Two of these slide face to face in a gripper's guide and carry its jaws. Datum for the right one, open: x from the guide's middle, z from the channel's floor, y from the plane between the two slides.

- Channel: 50 mm high, 112 mm long, 8 mm deep for each slide. Each moves 20 mm inward.
- A 16 mm roller, 7.8 mm wide, drives it. It starts at x 0, z 37 and goes straight down 24 mm.
- Under the channel a ledge fills x ±18.
- The jaw block bolts on below, against a face 8 mm in front of the plane between the slides: M5 at x 51, z −30 and −58, a 5 mm dowel at z −44.
- The roller pushes with 640 N. The jaw pushes back with up to 490 N at z −44, 53 mm ahead of the slide.
- A million strokes a year, greased. 120 needed.

The roller decides the material. On a flat steel flank 7.8 mm wide, 640 N gives a contact pressure of about 600 MPa, a million times a year. That wants a hard skin on a tough core, so I mill 16MnCr5, case-harden it and grind the slides.

The roller drops 24 mm while the jaw moves 20 mm, so the slot leans at 50° and needs no other shape. It is 16.2 mm wide.

The slide is 84 mm long, because the jaw pushes far below and ahead of it and tries to tip it. A 22 mm window lightens it. The foot is 18 mm wide and, when shut, stays 4 mm clear of the ledge. It doubles to 15.9 mm thick from 4 mm below the channel, where the other slide no longer passes, to give the screws and dowel length. Above that step it is 7.9 mm thick, with about 50 MPa of bending and 90 MPa of torsion.

The part in build123d (millimetres):

```python
"""Base jaw."""

import math
from collections import namedtuple
from build123d import *

ROD_THREAD = 14
PISTON_L = 10
WIPER_H = 4
WIPER_LIP = 1
SEAL_STACK = WIPER_H + 2 * WIPER_LIP
BODY_H = 58
BODY_Z = 76
CLAMP_STROKE = 24
JAW_STROKE = 20
BODY_LIP_H = 5.5
END_GAP = 0.5
CLAMP_PISTON_Z = BODY_Z + BODY_H + BODY_LIP_H + END_GAP - PISTON_L
BODY_FLOOR = CLAMP_PISTON_Z - CLAMP_STROKE - END_GAP - BODY_Z
BODY_ROOM = BODY_FLOOR - SEAL_STACK
ARM_T = 8
PIN_Z = 22
ROLLER_D = 16
PLAY = 0.1  # in the flat guides, which run in PTFE grease
DRIVER_Z = BODY_Z + BODY_ROOM - END_GAP - ARM_T
HOUSING_Z = 66
LEDGE_H = 10
SLIDE_T, SLIDE_H, SLIDE_X, FOOT_W, FOOT_H = 8, 50, (-24, 60), 18, 63  # base jaws
SLIDE_WINDOW, SLIDE_WINDOW_AT = 22, (42, 31)  # lightens them
SLIDE_Z = HOUSING_Z + LEDGE_H
JAW_Z = 32
JAW_SCREW_X = 51
JAW_SCREW_Z = 14
G18, G14 = 9.73, 13.16  # ISO 228 pipe threads G1/8 and G1/4
PITCH = {3: 0.5, 4: 0.7, 5: 0.8, 6: 1, 8: 1.25, 10: 1.5, ROD_THREAD: 1, G18: 0.907, G14: 1.337}
DRILL_POINT = math.tan(math.radians(20))
LEAD_IN = 0.4
SLIP = 0.03
UP = (0, 0, 1)
RIGHT = (1, 0, 0)
FRONT = (0, -1, 0)
BACK = (0, 1, 0)
Drilling = namedtuple("Drilling", "kind at along d depth through", defaults=[False])


def pilot(hole):
    """Diameter and depth of the drill that goes ahead of a tap or a reamer."""
    if hole.kind == "tap":
        return round(hole.d - PITCH[hole.d] + 0.01, 1), hole.depth + (0 if hole.through else 1.5 * PITCH[hole.d] + 0.2)
    return round(hole.d - (0.2 if hole.d < 13 else 0.5), 1), hole.depth + (0 if hole.through else 0.7)


def tapped(at, along, d, screw, through=False):
    """A thread for a screw that goes in so far; through: a thread right through that thickness."""
    return Drilling("tap", at, along, d, screw if through else screw + 1.5 * PITCH[d] + 0.1, through)


def hole_profile(hole):
    r = hole.d / 2
    if hole.kind == "sink":
        return [(0, 0), (r, 0), (0, r)]
    if hole.kind in ("seat", "groove"):
        return [(0, 0), (r, 0), (r, hole.depth), (0, hole.depth)]
    mouth = [(r + LEAD_IN, 0), (r, LEAD_IN)] if hole.kind in ("ream", "bore") else [(r, 0)]
    if hole.through or hole.kind == "bore":
        return [(0, 0), *mouth, (r, hole.depth), (0, hole.depth)]
    if hole.kind == "drill":
        return [(0, 0), *mouth, (r, hole.depth), (0, hole.depth + r * DRILL_POINT)]
    d, depth = pilot(hole)
    return [(0, 0), *mouth, (r, hole.depth), (d / 2, hole.depth), (d / 2, depth), (0, depth + d / 2 * DRILL_POINT)]


def turned(profile):
    """A body of revolution about z from (radius, height) points."""
    with BuildPart() as body:
        with BuildSketch(Plane.XZ):
            with BuildLine():
                Polyline(*profile, close=True)
            make_face()
        revolve(axis=Axis.Z)
    return body.part


def drill(holes):
    """Cuts a table of holes from the part that is being built."""
    for hole in holes:
        add(seat(hole.at, hole.along) * turned(hole_profile(hole)), mode=Mode.SUBTRACT)


def outline(points, radii=()):
    """A flat face through points; radii: (corner numbers, radius)."""
    with BuildSketch() as face:
        with BuildLine():
            Polyline(*points, close=True)
        make_face()
        for corners, radius in radii:
            fillet([v for v in face.vertices() if any(math.dist((v.X, v.Y), points[k]) < 1e-6 for k in corners)], radius)
    return face.sketch


def seat(at, way=UP):
    """The place of a part whose own z points that way."""
    return Location(Plane(at, x_dir=BACK if abs(way[0]) > 0.999 else Vector(RIGHT) - Vector(way).normalized() * Vector(way).normalized().X, z_dir=way))


SLIDE_FACE = SLIDE_T - PLAY / 2


def base_jaw_holes(stock):
    face = SLIDE_FACE + stock
    return [
        *[tapped((JAW_SCREW_X, face, JAW_Z + z - SLIDE_Z), FRONT, 5, 2 * face, True) for z in (-JAW_SCREW_Z, JAW_SCREW_Z)],
        Drilling("ream", (JAW_SCREW_X, face, JAW_Z - SLIDE_Z), FRONT, 5 + SLIP, 2 * face, True),
    ]


stock = 0

inner, outer = SLIDE_X
low, high = PLAY / 2 - stock, SLIDE_H - PLAY / 2 + stock
side = outline([(inner, low), (outer - FOOT_W, low), (outer - FOOT_W, -FOOT_H), (outer, -FOOT_H), (outer, high), (inner, high)], [((0, 2, 3, 4, 5), 1.5), ((1,), 3.5)])
with BuildPart() as jaw:
    with BuildSketch(Plane.XZ):
        add(side)
    extrude(amount=SLIDE_FACE + stock, both=True)
    with Locations((0, PLAY / 2 - stock, -4)):  # the other base jaw passes here
        Box(4 * outer, 2 * SLIDE_T, 2 * SLIDE_H, align=(Align.CENTER, Align.MAX, Align.MIN), mode=Mode.SUBTRACT)
    with BuildSketch(Plane.XZ):  # the roller's slot, and the window
        with Locations((JAW_STROKE / 2, DRIVER_Z + PIN_Z - CLAMP_STROKE / 2 - SLIDE_Z)):
            SlotCenterToCenter(math.hypot(JAW_STROKE, CLAMP_STROKE) + 1, ROLLER_D + 2 * PLAY, rotation=-math.degrees(math.atan2(CLAMP_STROKE, JAW_STROKE)))
        with Locations(SLIDE_WINDOW_AT):
            RectangleRounded(SLIDE_WINDOW, SLIDE_WINDOW, 7)
    extrude(amount=2 * SLIDE_T, both=True, mode=Mode.SUBTRACT)
    drill(base_jaw_holes(stock))

result = jaw.part
```
